- Turns pilot air into a push on a valve spool's end; it isn't fastened to the spool. 40,000 a year.
- Datum: the cylinder's open end, x = 0, where a flat face ends the stroke. The cylinder is 19 mm across and 12.5 deep.
- Seal: a 19 x 15 x 2.5 mm lip ring, lips toward the pilot air, that must stay on by itself.
- The spool's end, 6 or 8.2 mm across, stands at x = 3.4 with the stroke finished and at 9.4 with the piston pushed right back. The piston mustn't reach the cylinder's floor.
- In one of its two places an 11.6 mm spigot projects 5 mm from the flat face. The spool slides in its bore, 9.96 mm at the mouth and 9 mm from 1.1 mm in.
- Pilot air: 8 bar, 227 N; proof 15 bar, 425 N. Up to 60 °C.

The spigot makes this a cup. A 12.6 mm hollow, 5 deep, passes over it, and the rim lands on the flat face. The hollow is no deeper than the spigot is long, so here the crown may land on the spigot's end first. Either stop will do, as they differ only by the errors in the two 5 mm sizes. The spool then stops 1.6 mm inside the spigot, so a pad 8 mm across and 1.6 high reaches in after it, about 0.3 mm clear of the mouth.

The pad also thickens the crown from 1.4 to 3.0 mm where the spool pushes. On the 6 mm end, with its edge broken, bearing pressure is 425 / 22.9 = 19 MPa at proof. Bending of the crown has to be tested hot. Pushed back, the piston ends at 9.4 + 3.0 = 12.4, just off the floor.

The lip ring sits on a 15 mm hub between an 18.7 mm flange and a bead 0.25 high. The bead is squeezed by up to 0.5 / 15.5 = 3.2% as it strips out of the cavity, less what the piston has already shrunk, so I need no slides and no parting line crosses the seal's seat. Acetal is springy enough for that. The gate is in the middle of the crown, over the thick pad.

CAD program (build123d, mm):

```python
"""Piston. A cup, open toward z = 0: the spool bears on a pad inside its crown, and the pilot air is above.

z runs the same way as the cylinder's x; z = 0 is the rim, which is at x = 0 when the stroke is finished.
"""

from math import radians, tan
from build123d import *

SPIGOT_L = 5
PISTON_D, FLANGE_T, CROWN_T = 18.7, 3, 1.4
CUP_ID = 15
BEAD_H, BEAD_L = 0.25, 0.8
HOLLOW_D, ROOT_R, DRAFT = 12.6, 0.4, 1  # the piston passes over the spigot and lands on the flat face
PAD_D, PAD_H, PAD_FLANK = 8, 1.6, 15  # stiffens the crown where the spool bears; it enters the bore's mouth
PAD_Z = SPIGOT_L - PAD_H
PISTON_L = SPIGOT_L + CROWN_T


def corners(sketch, points):
    """The sketch's corners at these points."""
    return [sketch.vertices().sort_by_distance(point)[0] for point in points]


r, hub, hollow, slope = PISTON_D / 2, CUP_ID / 2, HOLLOW_D / 2, tan(radians(DRAFT))
bead = PISTON_L - BEAD_L
seat, root = [(hub, FLANGE_T), (hub, bead)], (hollow - slope * SPIGOT_L, SPIGOT_L)
pad_root = (PAD_D / 2 + PAD_H * tan(radians(PAD_FLANK)), SPIGOT_L)
with BuildPart() as piston:
    with BuildSketch(Plane.XZ) as section:
        Polygon((hollow, 0), (r, 0), (r - slope * FLANGE_T, FLANGE_T), *seat, (hub + BEAD_H, bead + BEAD_H),
                (hub, PISTON_L), (0, PISTON_L), (0, PAD_Z), (PAD_D / 2, PAD_Z), pad_root, root, align=None)
        fillet(corners(section, [*seat, pad_root, root]), ROOT_R)
    revolve(axis=Axis.Z)

result = piston.part
```
